- Holds a small sealed battery on the floor of a control box that is lifted, swung and set down all day.
- Datum: centre of the battery's underside.
- Battery: 43 mm in X, 97 mm in Y, 52 mm high, 0.57 kg, its top edges rounded to a 2 mm radius. Two live tabs stand on its top at X ±16, Y 38; each is 4.8 mm wide in X and 6 mm high.
- Floor: flat, with M4 threads at Y ±61.
- The battery must not shift in any direction, and must come out with a screwdriver or key from above.
- A stick-on fuse holder, 14 x 44 mm, needs a flat place on top.
- 12 V; dry; some pump vibration.
- 200 a year.

Two threads in line with the battery's length suggest a strap over the top, folded like a top hat. I use DC01 sheet, 1.5 mm, laser-cut and zinc-plated.

The strap is 20 mm wide. The tabs' inner edges are at X 13.6, so 3.6 mm of air remains between live metal and the strap. Inside it is 97.8 mm long and 53.5 mm high: 0.4 mm of play at each end, and 1.5 mm above that a rubber strip fills. The feet reach about 19 mm out, with 4.5 mm holes 122 mm apart.

A strap alone would let the battery slide out sideways. Two wings, 30 mm wide, therefore fold down from the top and reach 14 mm from it, 0.4 mm from each flank. They sit in the middle of the length, well away from the tabs. All of it comes from one blank, so there is no second bracket to fit.

The fuse holder sticks to the flat top.

Bare steel with an inside height of 52 mm does not keep the battery still: nothing presses on it, so it can slide 0.8 mm lengthways and 0.8 mm sideways, and one slightly under 52 mm high also rattles up and down. The inside height is therefore 53.5 mm, and a strip of soft cellular rubber, 20 x 90 mm and 3 mm thick, is stuck under the top, where it is squeezed to half. At about 50 kPa it presses with 90 N; with a friction of 0.3 that holds 27 N, nearly five times the battery's weight. The model below is the steel strap alone, without the rubber.

The part in CadQuery (millimetres):

```python
"""Battery strap."""

import cadquery as cq

CLEAR = {3: 3.4, 4: 4.5, 5: 5.5, 6: 6.6, 8: 9}  # ISO 273 clearance holes
BOX_T = 1.5
BOX_R = 1.5
BOX_PLAY = 0.4
BATTERY = (43, 97, 52)
BATTERY_STRAP_W, BATTERY_FOOT, BATTERY_SCREWS, BATTERY_WING_W, BATTERY_WING_H = 20, 20, 122, 30, 14
BATTERY_PAD = 1.5  # room under the top for a stuck-on strip of soft cellular rubber, 20 x 90 x 3, squeezed to half

inner_y = BATTERY[1] / 2 + BOX_PLAY
inner_x = BATTERY[0] / 2 + BOX_PLAY
under = BATTERY[2] + BATTERY_PAD
outer_y, outer_x, top = inner_y + BOX_T, inner_x + BOX_T, under + BOX_T
toe, tip = inner_y + BOX_T / 2 + BATTERY_FOOT, top - BATTERY_WING_H


def inside_bend(edge):
    return BOX_T / 2 < edge.Center().z < top - BOX_T / 2


# strap over the battery, with a foot at each end
strap = (
    cq.Workplane("YZ")
    .polyline([
        (-toe, 0), (-inner_y, 0), (-inner_y, under), (inner_y, under), (inner_y, 0), (toe, 0),
        (toe, BOX_T), (outer_y, BOX_T), (outer_y, top), (-outer_y, top), (-outer_y, BOX_T), (-toe, BOX_T),
    ])
    .close()
    .extrude(BATTERY_STRAP_W / 2, both=True)
)
bends = "|X and (not (<Y or >Y))"
strap = strap.edges(bends).filter(inside_bend).fillet(BOX_R)
strap = strap.edges(bends).filter(lambda e: not inside_bend(e)).fillet(BOX_R + BOX_T)

# wings down the sides of the battery
wing_space = (
    cq.Workplane("XY", origin=(0, 0, tip))
    .box(2 * inner_x, BATTERY_WING_W, under - tip, centered=(True, True, False))
    .edges("|Y and >Z").fillet(BOX_R)
)
wings = (
    cq.Workplane("XY", origin=(0, 0, tip))
    .box(2 * outer_x, BATTERY_WING_W, BATTERY_WING_H, centered=(True, True, False))
    .edges("|Y and >Z").fillet(BOX_R + BOX_T)
    .cut(wing_space)
)

screw_holes = (
    cq.Workplane("XY")
    .pushPoints([(0, -BATTERY_SCREWS / 2), (0, BATTERY_SCREWS / 2)])
    .circle(CLEAR[4] / 2)
    .extrude(BOX_T)
)

result = strap.union(wings).cut(screw_holes)
```
